A cross wall in the belly of a glider's pod. It carries the rear of the servo tray and the front ends of two control-rod tubes.

- Datum: aircraft centreline; z up from the ground, mm.
- Shell: its inside here is about 60 wide at z 98 and reaches down to z 56, with a moulding seam along the keel.
- Servo tray: 2 thick, top at z 76, with a tab 12 wide.
- Tubes: 3 outside, at x ±4.1, z 93.1, almost square to the wall.
- Three motor leads of 2.3 pass side by side at z 83, within x ±5.
- Load: each servo can push or pull its rod with 14 N.
- Glued in by hand from above; 5,000 a year.

This is a flat wall with located holes, so it is laser-cut from 2 mm plywood and glued to shell and tray.

It is 42 mm wide, less than the pod, and stands on the two rounded corners of the belly. Between them the edge is relieved by up to 0.5 mm, so the keel seam cannot make it rock.

The top is at z 97.7, which leaves almost 3 mm of wood over the tube holes. Those are 3.3 mm and the tray's slot is 12.3 × 2.3 mm: 0.3 mm of play for hand assembly, filled by glue.

The motor leads pass through a rounded slot of 26 × 9 mm centred at z 84, with about 3 mm of wood left above and below. A second slot of the same size lies under the tray.

The part in CadQuery (millimetres):

```python
"""Servo former, drawn flat: x across from the centreline, y up from the ground (the brief's z), thickness forward from the rear face.

In the functions that take a y, it is the distance aft from the nose.
"""

import math
import cadquery as cq

WALL = 0.88
POD = (
    (0, 1.5, 101.5, 103, 104.5, 2, 2),
    (0.5, 6, 96.5, 103, 109.5, 2, 2),
    (4, 11.5, 91, 103, 115.5, 2.1, 2.1),
    (11, 16, 85, 103, 120.5, 2.2, 2.2),
    (22, 20.5, 79, 102, 126, 2.3, 2.4),
    (40, 25.5, 72, 102, 134, 2.4, 2.6),
    (65, 29, 65, 101, 143, 2.5, 2.8),
    (100, 31.5, 59, 100, 153, 2.6, 3),
    (140, 32.5, 54, 100, 162, 2.8, 3.2),
    (185, 33, 52, 100, 169, 3, 3.4),
    (230, 32.5, 52, 99, 173, 3, 3.4),
    (275, 31, 55, 98, 174, 3, 3.2),
    (320, 29, 58, 96, 174, 3, 3),
    (358, 26.5, 60, 94, 174, 3.1, 3),
    (385, 25, 61, 92, 174, 3.1, 2.9),
    (403, 24, 61, 90, 174, 3.2, 2.8),
    (418, 23, 61, 89, 179, 3.4, 2.8),
    (430, 22, 61, 88, 185, 3.6, 2.8),
)
BOOM = (
    (440, 21.5, 61, 87, 182, 3.8, 2.7),
    (447, 21, 61, 86, 165, 3.8, 2.7),
    (451, 20.5, 61, 85, 143, 3.4, 2.7),
    (455, 20, 61, 84, 120, 3, 2.6),
    (462, 19.5, 61, 82, 101, 2.8, 2.6),
    (476, 19, 61, 79, 92, 2.6, 2.6),
    (500, 18, 61, 77, 92, 2.6, 2.5),
    (545, 17, 61.5, 77, 92, 2.6, 2.5),
    (620, 16, 62, 77, 92, 2.6, 2.5),
    (700, 15.5, 62.5, 77.5, 92, 2.6, 2.5),
    (780, 14.5, 63, 78, 92, 2.6, 2.5),
    (830, 13, 65, 78.5, 92, 2.6, 2.5),
    (865, 11, 69, 80.5, 92, 2.6, 2.5),
)
FUSELAGE = POD + BOOM
FILLED_GAP = 0.19
STOPPER_ROD_Z = 2.6
STOPPER_PLAY = 0.1
TUBE_D = 3
ROD_X, ROD_KNEE_Y, ROD_TAIL_X, ROD_TAIL_Y, ROD_TAIL_Z = 4, 262, 6, 792, 76.5
ARM_TOP = 15
ROD_OVER_EARS = ARM_TOP + STOPPER_PLAY + STOPPER_ROD_Z
PLY, TRAY_Z = 2, 76
REAR_TRAY_TO = 278
SERVO_FORMER_W = 42
TAB_W = 12
TAB_PLAY = 0.3


def polar(length, degrees):
    return length * math.cos(math.radians(degrees)), length * math.sin(math.radians(degrees))


def station(rows, s):
    """The faired lines at s, counted in rows."""
    k = min(int(s), len(rows) - 2)
    t = s - k
    run = [[2 * a - b for a, b in zip(rows[0], rows[1])], *rows, [2 * a - b for a, b in zip(rows[-1], rows[-2])]]
    weights = ((1 - t) ** 3, 3 * t**3 - 6 * t * t + 4, -3 * t**3 + 3 * t * t + 3 * t + 1, t**3)
    return [sum(w * v for w, v in zip(weights, column)) / 6 for column in zip(*run[k : k + 4])]


def skin_point(rows, s, angle, grow=0):
    """A point of the skin, at an angle round from its left side, moved outward by grow."""
    if grow:
        along = skin_point(rows, min(s + 0.01, len(rows) - 1), angle) - skin_point(rows, max(s - 0.01, 0), angle)
        around = skin_point(rows, s, angle + 0.5) - skin_point(rows, s, angle - 0.5)
        return skin_point(rows, s, angle) + along.cross(around).normalized() * grow
    y, half, keel, widest, top, above, below = station(rows, s)
    u, v = polar(1, angle)
    power = above if v > 0 else below
    r = (abs(u) ** power + abs(v) ** power) ** (-1 / power)
    return cq.Vector(half * r * u, y, widest + r * v * (top - widest if v > 0 else widest - keel))


def solve(value, low, high, wanted):
    """Where a rising function has the wanted value."""
    for _ in range(26):
        middle = (low + high) / 2
        low, high = (middle, high) if value(middle) < wanted else (low, middle)
    return low


def round_pod(y, angle, grow=0):
    s = solve(lambda s: skin_point(FUSELAGE, s, angle, grow).y, 0, len(FUSELAGE) - 1, y)
    return skin_point(FUSELAGE, s, angle, grow)


ROD_Z = TRAY_Z + ROD_OVER_EARS


def guide_line(side, y):
    """The straight run of a tail rod, down the boom."""
    start, end = cq.Vector(side * ROD_X, ROD_KNEE_Y, ROD_Z), cq.Vector(side * ROD_TAIL_X, ROD_TAIL_Y, ROD_TAIL_Z)
    return start + (end - start) * ((y - start.y) / (end.y - start.y))


def former_point(y, angle, relief=0):
    """The edge of a former at y, just inside the shell."""
    point = round_pod(y + PLY / 3, angle, -WALL - FILLED_GAP - relief)
    return point.x, point.z


def belly_outline(y, half, top):
    """A former that stands in the belly on its two bilges, clear of the seam along the keel."""
    corner = solve(lambda angle: former_point(y, angle)[0], -90, 0, half)
    left = [former_point(y, corner + (-90 - corner) * k / 5, relief) for k, relief in enumerate((0, 0, 0, 0.3, 0.5, 0.5))]
    points = left + [(-x, z) for x, z in left[-2::-1]]
    outline = cq.Workplane("XY").moveTo(*points[0])
    for k in range(0, len(points) - 2, 2):
        outline = outline.threePointArc(points[k + 1], points[k + 2])
    return outline.lineTo(points[-1][0], top).lineTo(points[0][0], top).close()


def tube_spots(y):
    return [(p.x, p.z) for p in (guide_line(side, y + PLY / 2) for side in (1, -1))]


result = (
    belly_outline(REAR_TRAY_TO, SERVO_FORMER_W / 2, ROD_Z + 4)
    .pushPoints([(0, TRAY_Z - PLY / 2)])
    .rect(TAB_W + TAB_PLAY, PLY + TAB_PLAY)
    .pushPoints(tube_spots(REAR_TRAY_TO))
    .circle((TUBE_D + TAB_PLAY) / 2)
    .pushPoints([(0, TRAY_Z + 8), (0, TRAY_Z - 10)])
    .slot2D(26, 9)
    .extrude(PLY)
)
```
